This part roofs the bay of a cleaning robot's dock and carries the dock's machinery. Datum: middle of the dock's front edge at floor level; y back, z up, mm.
- Lower base beneath: top z 68, 396 wide, back y 273; fixing points (±190, 50), (±184, 182), (±90, 264), (±22, 222).
- Shell above: 408 x 288 from y -1, corners R22, wall 3, standing at z 130 with 60 N.
- Bay clear to R182 about (0, 32), up to z 120, except to stop the parked robot's rim, z 92, from rising.
- Tank well at z 162 on (45, 40), (170, 40), (45, 190), (170, 243).
- Fan housing at z 130 about (-124, 206), on (-91, 173), (-91, 239), (-157, 173). It blows forward into the shell; the air is to leave the dock at the rear.
- Pump sleeves, 31.5 diameter: (114, 246), (146, 228), (174, 204).
- Rear mains inlet, 27.5 x 32, at x -68, z 106; 127 V separated from the 20 V board at (20, 246).
- Power supply at z 80 on (-148 ± 34, 245 ± 19); fan relay at z 80 on (-131 ± 20, 207); 20 V board at z 92 on (20 ± 58, 246 ± 18.5); cover over the 127 V parts at z 123.5 on (-182, 205), (-100, 228).
- Through the floor: dust riser, 33 diameter, at (-168, 146); hoses, by 16 mm holes, at (96, 218), (118, 204); leads of the charging contacts, by 3 mm holes, at (±22, 228.5).
- Through the bay's rear wall: refill nozzle, 10 diameter, at x 44, z 80; infrared beacon, 24 x 10, at x 0, z 80.5.
- 60,000 yearly.

Mains wiring lies inside this piece, so it is flame-retardant V0 ABS. One moulding can be bay wall, roof and machine floor together; it is moulded upside down, with the 3 mm skin in the cavity and the posts on the core.

The shell stands on a 2.5 mm flange, and a lip 3 mm high locates it with 0.25 mm of play. Posts bring each unit to its own height, so all screws go in from above. Tall posts are cored to avoid sink marks.

Ribs 1.6 mm thick at their edges wall off the 127 V parts, with one notch for the low-voltage leads. The pumps' sockets have a 31 mm bore, which squeezes the rubber sleeves. Eighteen slots behind the rear wall let the fan's air out.

Two fins under the roof end at z 92.1, just 0.1 mm over the robot's rim, with a 25 degree lead. They keep its tail down. The inlet's opening needs a slide at the rear. The refill nozzle's hole and the beacon's window, in the bay's rear wall, need a second one, which draws forward into the bay.

CAD program (CadQuery, mm):

```python
"""Upper base."""

from math import hypot, radians, tan
import cadquery as cq

ROBOT_H = 85
PARK_Y, RAMP_Z = 32, 8  # parked level, with its wheels on the dock's ramp and its pads on the tray
VALVE_X = 44
VALVE_Z = 72
HOMING_Z = 72.5
CONTACT_X = 22
DOCK_X = 204
DOCK_Y = (-1, 287)
DOCK_R = 22
SHELL_Z = 130
SHELL_WALL = 3
BASE_X, BASE_BACK, BASE_WALL, SEAM_Z, BAY_R, BAY_TOP = 198.6, 274, 3, 68, 183, 120.5
ROOF_TOP = BAY_TOP + BASE_WALL
LEDGE_TOP = SEAM_Z + BASE_WALL
TANK_BAY_Z = 152
FIN_X = 75
FIN_Y = 180
RISER_AT = (-168, 146)
RISER_D = 33
DOCK_FAN_AT, DOCK_FAN_Z = (-124, 206), 130
DOCK_PUMPS = [(114, 246), (146, 228), (174, 204)]  # waste, wash and refill
DOCK_BOARD_AT, DOCK_BOARD_Z, SUPPLY_AT, RELAY_AT, INLET_AT = (20, 246), 92, (-148, 245), (-131, 207), (-68, 106)
LEAF_Y = 222
MAINS_X = -47
MAINS_POST = (DOCK_FAN_AT[0] - 33, DOCK_FAN_AT[1] - 33)
HOSE_WAYS = [(96, 218), (118, 204)]
PILOT = 2.3
CLEAR = 3.3
BOSS_D = 6.6
BASE_SCREWS = [(s * x, y) for s in (1, -1) for x, y in ((190, 50), (184, 182), (90, 264))]
TANK_BAY_POSTS, TANK_POST_TOP = [(45, 40), (170, 40), (45, 190), (170, 243)], TANK_BAY_Z + 10
DOCK_FAN_SCREWS = [(DOCK_FAN_AT[0] + a * 33, DOCK_FAN_AT[1] + b * 33) for a, b in ((1, -1), (1, 1), (-1, -1))]
DOCK_BOARD_SCREWS = [(DOCK_BOARD_AT[0] + a * 58, DOCK_BOARD_AT[1] + b * 18.5) for a in (1, -1) for b in (1, -1)]
SUPPLY_SCREWS, SUPPLY_Z = [(SUPPLY_AT[0] + a * 34, SUPPLY_AT[1] + b * 19) for a in (1, -1) for b in (1, -1)], 80
RELAY_SCREWS = [(RELAY_AT[0] + s * 20, RELAY_AT[1]) for s in (1, -1)]
MAINS_SCREWS = [(-182, 205), (-100, 228)]


def block(x0, x1, y0, y1, z0, z1, r=0, draft=0):
    """A block of that plan at z0, narrowing by draft on the way to z1; a negative draft widens it."""
    grow = 0
    if draft < 0:  # extruded from its wide end
        grow = abs(z1 - z0) * tan(radians(-draft))
        z0, z1, draft = z1, z0, -draft
    plan = cq.Sketch().rect(x1 - x0 + 2 * grow, y1 - y0 + 2 * grow)
    if r:
        plan = plan.vertices().fillet(r + grow)
    return cq.Workplane("XY", origin=((x0 + x1) / 2, (y0 + y1) / 2, z0)).placeSketch(plan).extrude(z1 - z0, taper=draft)


def rib(x0, x1, y0, y1, top, root, draft=0.7):
    """A rib of that size at its free edge, thickening toward its root."""
    return block(x0, x1, y0, y1, top, root, draft=-draft)


def peg(d, z0, z1, x=0, y=0, draft=0):
    """A round of diameter d at z0 that runs to z1, narrowing by draft."""
    at, way, high = cq.Vector(x, y, z0), cq.Vector(0, 0, z1 - z0), abs(z1 - z0)
    if draft:
        return cq.Solid.makeCone(d / 2, d / 2 - high * tan(radians(draft)), high, at, way)
    return cq.Solid.makeCylinder(d / 2, high, at, way)


def holes(d, places, z0, z1, draft=0):
    return [peg(d, z0, z1, x, y, draft) for x, y in places]


def pilots(x, y, top, under=None, d=PILOT, depth=9.5):
    """Pilot hole in a post; a tall post is cored from the far face of its wall."""
    found = [peg(d + 0.1, top + 1, top - depth, x, y, 0.52)]
    if under is not None and top - under > depth + 4:
        found.append(peg(3.6, top - depth - 1.5, under - 0.5, x, y, -0.6))
    return found


def bay(grow, z0, z1):
    """The robot's bay, open to the front."""
    r = BAY_R + grow
    r_top = r - (z1 - z0) * tan(radians(0.6))
    back = cq.Solid.makeCone(r, r_top, z1 - z0, cq.Vector(0, PARK_Y, z0), cq.Vector(0, 0, 1), 180)
    return (
        cq.Workplane("XZ", origin=(0, PARK_Y, 0))
        .polyline([(-r, z0), (r, z0), (r_top, z1), (-r_top, z1)])
        .close()
        .extrude(PARK_Y + 60)
        .union(back)
    )


def base_block(grow, z1):
    """The plan of the base at the shell, narrowing down to z1."""
    x, back, front = BASE_X + grow, BASE_BACK + grow, 5 - grow
    plan = (
        cq.Sketch()
        .rect(2 * x, back - front)
        .vertices("<Y")
        .fillet(18 + grow)
        .reset()
        .vertices(">Y")
        .fillet(7 + grow)
    )
    return cq.Workplane("XY", origin=(0, (front + back) / 2, SHELL_Z)).placeSketch(plan).extrude(z1 - SHELL_Z, taper=0.6)


NOZZLE_Z, BEACON_Z = VALVE_Z + RAMP_Z, HOMING_Z + RAMP_Z  # level with the parked robot's valve and receivers


def upper_base_ports():
    inlet = (
        cq.Workplane("XZ", origin=(INLET_AT[0], 340, INLET_AT[1]))
        .rect(27.5, 32)
        .extrude(340 - (BASE_BACK - 4))
        .edges("|Y")
        .fillet(2)
    )
    nozzle = cq.Workplane("XZ", origin=(VALVE_X, 215, NOZZLE_Z)).circle(10.1 / 2).extrude(215 + 60)
    beacon = (
        cq.Workplane("XZ", origin=(0, 220, BEACON_Z))
        .rect(24 + 2 * 0.06, 10 + 2 * 0.06)
        .extrude(220 + 60)
        .edges("|Y")
        .fillet(2 + 0.06)
    )
    return [inlet, nozzle, beacon]


def brow(inset):
    """The side of the upper base, which sweeps forward under the shell."""
    bend = (30.5 + inset, BAY_TOP - 1 + inset)
    return (
        cq.Workplane("YZ")
        .polyline([(35 + inset, 60), bend, (0, BAY_TOP + 3 + inset), (0, 140), (300, 140), (300, 60)])
        .close()
        .extrude(220, both=True)
        .edges("|X")
        .edges(cq.selectors.NearestToPointSelector((0, *bend)))
        .fillet(13 + inset)
    )


def upper_base_hollow(wall=BASE_WALL):
    return base_block(0.1 - wall, SEAM_Z + wall).intersect(brow(wall)).cut(bay(wall, SEAM_Z - 1, BAY_TOP + wall))


def floor(x, y):
    return ROOF_TOP if hypot(x, max(y - PARK_Y, 0)) < BAY_R - 4 else LEDGE_TOP


def rim(inset, z0, z1, draft):
    return block(-DOCK_X + inset, DOCK_X - inset, DOCK_Y[0] + inset, DOCK_Y[1] - inset, z0, z1, DOCK_R - inset, draft)


def spoke(turn, long):
    """From a post of the fan to the side wall and to the bay's."""
    wall = rib(0, long, -0.8, 0.8, ROOF_TOP, LEDGE_TOP - 1, 0.55)
    return wall.rotate((0, 0, 0), (0, 0, 1), turn).translate((*MAINS_POST, 0))


tall = [(TANK_BAY_POSTS, TANK_POST_TOP), (MAINS_SCREWS, ROOF_TOP), (DOCK_FAN_SCREWS, DOCK_FAN_Z), (DOCK_BOARD_SCREWS, DOCK_BOARD_Z), (SUPPLY_SCREWS, SUPPLY_Z), (RELAY_SCREWS, SUPPLY_Z)]
leaves, low = [(s * CONTACT_X, LEAF_Y) for s in (1, -1)], RAMP_Z + ROBOT_H - 0.9
fin = (
    cq.Workplane("YZ", origin=(FIN_X - 3, 0, 0))
    .polyline([(FIN_Y + 30, low), (FIN_Y, low), (FIN_Y - 30, low + 30 * tan(radians(25))), (FIN_Y - 36, BAY_TOP + 1), (FIN_Y + 30, BAY_TOP + 1)])
    .close()
    .extrude(6)
    .intersect(block(FIN_X - 1, FIN_X + 1, 0, 260, low, BAY_TOP + 1, draft=-0.6))
    .intersect(bay(1, SEAM_Z, BAY_TOP + 1))
)
partitions = [
    spoke(180, 42),
    spoke(-42, 27),
    # the notch takes the low-voltage leads
    rib(MAINS_X - 0.8, MAINS_X + 0.8, 205, BASE_BACK, ROOF_TOP, LEDGE_TOP - 1, 0.55).cut(block(-60, -40, 232, 242, 106, SHELL_Z, draft=-1)),
]

# the shell stands on this flange
base = base_block(0.1, SEAM_Z).intersect(brow(0)).union(rim(1, SHELL_Z, SHELL_Z - 2.5, 2))

# the fan's air leaves by slots at the rear
slots = (
    cq.Workplane("XY", origin=(0, BASE_BACK + 3.9, SHELL_Z - 2.5))
    .pushPoints([(x, 0) for k in range(27, 172, 18) for x in (k, -k)])
    .rect(14, 4.6)
    .extrude(2.5)
    .edges("|Z")
    .fillet(2)
)
base = base.cut(bay(0, SEAM_Z - 1, BAY_TOP)).cut(upper_base_hollow()).cut(slots)

# the lip locates the shell
lip = rim(SHELL_WALL + 0.25, SHELL_Z, SHELL_Z + 3, 1).cut(rim(SHELL_WALL + 2, SHELL_Z, SHELL_Z + 3, -1))
base = base.union(lip)
for wall in partitions:
    base = base.union(wall.intersect(upper_base_hollow(1)))

# they press the robot's tail down, since its caster hangs clear of the ramp
base = base.union(fin).union(fin.mirror("YZ"))

bosses = holes(35, DOCK_PUMPS, LEDGE_TOP + 20, LEDGE_TOP - 1, -1)
bores = []
for places, top in tall:
    for x, y in places:
        root = floor(x, y)
        if top - root < 40:
            bosses.append(peg(BOSS_D, top, root - 1, x, y, -0.6))
            bores += pilots(x, y, top, root - BASE_WALL)
        else:
            bosses.append(peg(7.6, top, root - 1, x, y, -0.6))
            bores += pilots(x, y, top) + [peg(4.6, top - 11, SEAM_Z - 1, x, y, -0.6)]
for boss in bosses:
    base = base.union(boss)
base = base.union(rib(-104, -102.6, 224, BASE_BACK - 2, 108, LEDGE_TOP - 1))

bores += holes(31, DOCK_PUMPS, LEDGE_TOP, LEDGE_TOP + 21, -0.7)
bores += holes(CLEAR, BASE_SCREWS + leaves, SEAM_Z, LEDGE_TOP)
bores += holes(16, HOSE_WAYS, SEAM_Z, LEDGE_TOP)
bores += holes(3, [(x, y + 6.5) for x, y in leaves], SEAM_Z, LEDGE_TOP)
bores.append(peg(RISER_D + 0.6, SEAM_Z, LEDGE_TOP, *RISER_AT))
for bore in bores + upper_base_ports():
    base = base.cut(bore)

result = base
```
